- Oil connection on the side of a hydraulic cylinder; it feeds the rod side. Up to 250 bar.
- Datum: the barrel's axis and its closed end.
- Barrel: steel, 73 mm outside, with a 6 mm oil hole at 180 mm from the closed end. From 192 mm on, the barrel grows thicker.
- Hose: G 1/4 adapter, 11 mm of thread, 19 mm across flats, with a swivel nut of the same width. The hose has to leave parallel to the barrel, toward the closed end.
- The part sits 36° round from straight below. Tine sides pass 51 mm either side of the barrel's middle plane.
- It is joined to the barrel for life and must be tight all round.
- Quantity: 300 a year.

The hose runs along the barrel, so the port's axis must too, with the oil turning a corner inside. A small S355 block does that and welds to the barrel. It is milled, drilled and tapped.

The port's axis is 53 mm from the barrel's, or 16.5 mm above its surface. A 19 mm hexagon reaches 11 mm at its corners, so the nut turns freely.

The block is 22 mm wide with a rounded outside, which leaves 4.4 mm of wall round the thread: 25 MPa × 13.2 / (2 × 4.4) = 37 MPa. It reaches 42 mm from the middle plane, inside the 51 mm.

The foot is milled to the barrel's 36.5 mm radius, so an even 3 mm fillet can run all round. At 26 mm long the block ends at 188 mm, 4 mm before the barrel thickens, and the fillet fits there.

The thread is 13.5 mm deep. A 6 mm cross hole, 18 mm from the port's face, meets the barrel's hole.

CAD program (build123d, mm):

```python
"""Port block. A weld-on G 1/4 port whose saddle lies on the barrel, on its -x side.

The origin is on the port's axis, at its threaded face. The barrel's axis lies at x = -53, parallel to z, and its closed end at z = -162.
"""

import math
from build123d import *

BARREL_D = 73
PORT_W, PORT_OIL = 22, 6  # the block is welded all round with a 3 mm fillet
PORT_R = 53
PORT_L = 26
PORT_CROSS = 18
G14 = 13.16
G14_CORE = 11.8
PORT_TAP = 13.5


def tan(a):
    return math.tan(math.radians(a))


UP = (Align.CENTER, Align.CENTER, Align.MIN)


def turned(*points):
    """Half the section of a round piece about z, from (diameter, z) corners."""
    with BuildSketch(Plane.XZ) as half:
        Polygon(*[(d / 2, z) for d, z in points], align=None)
    return half.sketch


def tapped(d, core, thread, depth, point=140):
    """A blind tapped hole from z = 0 down."""
    with BuildPart() as hole:
        revolve(turned((0, 0), (d, 0), (d, -thread), (core, -thread), (core, -depth), (0, -depth - core / 2 * tan(90 - point / 2))), Axis.Z)
    return hole.part


def radial(angle, r, z):
    """A place on the rim of something round, its z pointing outward."""
    return Rot(0, 0, angle) * Pos(r, 0, z) * Rot(0, 90, 0)


with BuildPart() as block:
    with BuildSketch():
        Circle(PORT_W / 2)
        Rectangle(PORT_W, PORT_W, align=(Align.MAX, Align.CENTER))
        with Locations((-PORT_R, 0)):
            Circle(BARREL_D / 2, mode=Mode.SUBTRACT)
    extrude(amount=PORT_L)
    with Locations(Rot(180, 0, 0)):
        add(tapped(G14, G14_CORE, PORT_TAP, PORT_CROSS + PORT_OIL / 2, 180), mode=Mode.SUBTRACT)
    with Locations(radial(180, 0, PORT_CROSS)):
        Cylinder(PORT_OIL / 2, PORT_W, align=UP, mode=Mode.SUBTRACT)

result = block.part
```
